The front end of a small steel worm needs a bearing. There are five such drives in each prosthetic hand, so 1,000 a year.
- Datum: the worm's axis, with x = 0 at the middle of the mesh.
- Worm: ground journal, 3 mm, from x = 3.6 to 7; a 5.5 mm shoulder at x = 3.6 needs 0.1 mm of end play.
- Housing: aluminium, 4.5 mm hole from x = 4.25 to 6.5 (in the thumb to 7.6), opening at x = 4.25 into a room 8.8 mm across.
- A gear wheel turns beside it, 9.6 mm tip radius at mid-width, its axis 12.6 mm from the worm's at x = 0.
- Radial load up to 70 N, up to 310 rpm, and a light push from the shoulder when the digit opens.
- Greased once; no seal.

A hardened steel journal at 310 rpm and 70 N needs only a plain bearing. Over the bush's full 2.8 mm the pressure is 70 / (3 × 2.8) = 8 MPa, easy for phosphor bronze, and a ball bearing would hardly fit a 4.5 mm hole. It is turned in one setting, so bore, outside and flange are true to each other.

The outside is 4.52 mm for a light press, with a chamfer to start it. The bore is made 3.06 mm, because pressing closes it slightly.

A flange takes the worm's shoulder. It fills the gap from x = 4.25 to 3.7, which leaves the 0.1 mm of end play. It is 6.5 mm across: wider than the 5.5 mm shoulder, yet about 0.5 mm clear of the wheel's teeth at mid-width. A flange as wide as the 8.8 mm room would run into them.

The model, in FreeCAD:

```python
"""Nose bush."""

import FreeCAD as App
import Part
from FreeCAD import Vector

PRESS = 0.02
BUSH_RUN = 0.06
WORM_JOURNAL_D = 3
WORM_ROOM_END = 4.25
NOSE_BUSH_D, NOSE_FLANGE_D, NOSE_FLANGE_T, NOSE_END = 4.5, 6.5, 0.55, 6.5  # the worm has 0.1 of end play


def turned(profile):
    """Revolves (x, diameter) corners about the x axis."""
    points = [Vector(x, d / 2, 0) for x, d in profile]
    section = Part.Face(Part.makePolygon(points + points[:1]))
    return section.revolve(Vector(0, 0, 0), Vector(1, 0, 0), 360)


def nose_bush_profile():
    d = NOSE_BUSH_D + PRESS
    return [(NOSE_END, d - 0.4), (NOSE_END - 0.2, d), (WORM_ROOM_END, d), (WORM_ROOM_END, NOSE_FLANGE_D), (WORM_ROOM_END - NOSE_FLANGE_T, NOSE_FLANGE_D)]


bore = WORM_JOURNAL_D + BUSH_RUN
bush = turned([(NOSE_END, bore), *nose_bush_profile(), (WORM_ROOM_END - NOSE_FLANGE_T, bore)])

result = bush
Part.show(result)
```
